This part carries the suction motor of a robot vacuum and closes the blower's housing from below. The datum is the motor's axis at the level of four screw posts, with x right and y forward. The posts, 5.3 mm across and piloted for 2.6 mm screws, stand at (-37.8, 10), (-37.8, -20), (34.8, 10) and (34.8, -22). The motor hangs below: 24.4 mm in diameter, with a nose 6.2 mm wide and 1.2 mm high, and M1.7 threads at x ±8 for screws with 0.6 mm heads. The impeller's back runs 2.3 mm above the datum. On top sits a cover with 1.6 mm walls: a scroll of 32.5 mm radius about (-1.5, 2), open to a straight duct to y -57, its end bowed to a 109 mm radius about (0, 52) and its corners rounded by 3.5 mm, with an inner tongue wall at the right rear. A battery begins at x 40. The motor weighs 19 g and runs at 12,000 rpm. 200,000 a year.

Height is the tight point: plate and screw heads must fit in the 2.3 mm under the impeller. A 1.2 mm plate plus 0.6 mm heads leaves 0.5 mm, and the motor's nose ends flush. ABS, injection moulded, stays flat enough at this size.

So thin a plate needs help under a spinning motor. A collar 3 mm deep with a 24.6 mm bore surrounds the motor's end, centres it and stiffens the plate where it is loaded.

The outline follows the cover's foot, with ears to the four posts. Cups of 5.6 mm bore fit over the two left posts and fix the plate's position; the right-hand screws pass through plain 3 mm holes, so shrinkage cannot strain it.

A lip on top, 0.8 mm high, centres the cover with 0.15 mm of play. It is left out at the right rear, where the cover's tongue wall comes down.

CAD program (build123d, mm):

```python
"""Blower plate. The brief's datum, on the motor's axis at the top of the posts, lies at (0, -52, 21.6) here."""

from math import atan2, degrees, hypot, radians, tan
from build123d import *

CUT, KEEP = Mode.SUBTRACT, Mode.INTERSECT
WALL, THIN, RIB = 1.6, 1.2, 1.1
DRAFT = 1
FINE_DRAFT = 0.6
PLAY = 0.15
RUN_PLAY = 0.2
LEAD_IN = 0.3
BIG_SCREW = (2.6, 8, 2.05, 3, 5.4)
BODY_R = 115
FAN_AT = (0, -52)
FAN_MOTOR_D = 24.4
FAN_MOTOR_NOSE = (6.2, 1.2)
MOTOR_SCREW = (1.7, 0.35, 3)
MOTOR_SCREWS = [(-8, 0), (8, 0)]
PLATE_Z = 21.6
SCROLL_AT = (-1.5, -50)
SCROLL_R = 32.5
DUCT_END_R = 109
BLOWER_SCREWS = [(-37.8, -42), (-37.8, -72), (34.8, -42), (34.8, -74)]


def level(z):
    return Plane.XY.offset(z)


def lean(height, angle=DRAFT):
    return abs(height) * tan(radians(angle))


def pull(amount, angle=DRAFT, mode=Mode.ADD):
    """Extrudes the last sketch up or down, narrowing by the draft angle."""
    drafted = []
    for prism in extrude(amount=amount, mode=Mode.PRIVATE).solids():
        root = prism.faces().sort_by(Axis.Z)[0 if amount > 0 else -1].center()
        sides = [f for f in prism.faces() if abs(f.normal_at().Z) < 0.01]
        drafted.append(prism.draft(sides, Plane(root, z_dir=(0, 0, amount)), angle))
    add(drafted, mode=mode)


def spin(corners, at=((0, 0),), mode=Mode.ADD, rounds=()):
    """Revolves (radius, z) corners about upright axes; rounds: (corner number, radius)."""
    with BuildSketch(Plane.XZ) as section:
        Polygon(*corners, align=None)
        for k, radius in rounds:
            fillet(section.vertices().sort_by_distance((*corners[k], 0))[0], radius)
    body = revolve(section.sketch, Axis.Z, mode=Mode.PRIVATE)
    with Locations(*at):
        add(body, mode=mode)


def post(d, z0, z1, at=((0, 0),), angle=FINE_DRAFT, mode=Mode.ADD):
    """A round boss or cored hole that narrows from z0 to z1."""
    spin([(0, z0), (d / 2, z0), (d / 2 - lean(z1 - z0, angle), z1), (0, z1)], at, mode)


def hole(d, mouth, end, at=((0, 0),), lead=LEAD_IN):
    """A straight pin hole with a lead-in at its mouth."""
    way = 1 if end > mouth else -1
    entry = [(d / 2 + lead, mouth), (d / 2, mouth + way * lead)] if lead else [(d / 2, mouth)]
    spin([(0, mouth), *entry, (d / 2, end), (0, end)], at, CUT)


def bars(spans):
    """Rectangles (x0, x1, y0, y1) as one sketch."""
    with BuildSketch() as plan:
        for x0, x1, y0, y1 in spans:
            with Locations(((x0 + x1) / 2, (y0 + y1) / 2)):
                Rectangle(abs(x1 - x0), abs(y1 - y0))
    return plan.sketch


def ears(places, d, toward):
    """Round-ended screw ears, each running to its point on the body."""
    with BuildSketch() as plan:
        for (x, y), (u, v) in zip(places, toward):
            with Locations(((x + u) / 2, (y + v) / 2)):
                SlotCenterToCenter(hypot(u - x, v - y), d, rotation=degrees(atan2(v - y, u - x)))
    return plan.sketch


def duct_outline(grow):
    """The scroll and its duct to the rear."""
    r, (x, y) = SCROLL_R + grow, SCROLL_AT
    with BuildSketch() as plan:
        with Locations((x, y - BODY_R / 2)):
            SlotCenterToCenter(BODY_R, 2 * r, rotation=90)
        Circle(DUCT_END_R + grow, mode=KEEP)
        fillet([v for v in plan.vertices() if v.Y < y - r and abs(v.X) > 1], 3.5 + grow)
    return plan.sketch


def blower_flange(grow):
    with BuildSketch() as plan:
        add(duct_outline(grow))
        add(ears(BLOWER_SCREWS, 6.4, [(x - 6 * x / abs(x), y) for x, y in BLOWER_SCREWS]))
    return plan.sketch


top = PLATE_Z + THIN
with BuildPart() as plate:
    with BuildSketch(level(PLATE_Z)):
        add(blower_flange(0.1))
    extrude(amount=THIN)
    # A low lip centres the cover, and a collar takes the motor
    with BuildSketch(level(top)):
        add(duct_outline(-WALL - PLAY))
        add(duct_outline(-WALL - PLAY - RIB), mode=CUT)
        add(bars([(0, SCROLL_R, FAN_AT[1] - SCROLL_R, SCROLL_AT[1] + 2)]), mode=CUT)
    pull(0.8, 3)
    post(FAN_MOTOR_D + 2 * 1.4, PLATE_Z, PLATE_Z - 3, [FAN_AT])
    # Two cups set it on its posts
    cup = BIG_SCREW[4] + RUN_PLAY
    post(cup + 2 * RIB, PLATE_Z, top, BLOWER_SCREWS[:2], DRAFT)
    post(cup + 2 * RIB, PLATE_Z, PLATE_Z - 1.4, BLOWER_SCREWS[:2], DRAFT)
    hole(cup, PLATE_Z - 1.4, PLATE_Z, BLOWER_SCREWS[:2])
    hole(FAN_MOTOR_D + RUN_PLAY, PLATE_Z - 3, PLATE_Z, [FAN_AT])
    hole(MOTOR_SCREW[0] + 0.3, PLATE_Z, top, [(FAN_AT[0] + x, FAN_AT[1] + y) for x, y in MOTOR_SCREWS], 0)
    hole(FAN_MOTOR_NOSE[0] + 0.2, PLATE_Z, top, [FAN_AT], 0)
    hole(BIG_SCREW[3], PLATE_Z, top, BLOWER_SCREWS, 0)

result = plate.part
```
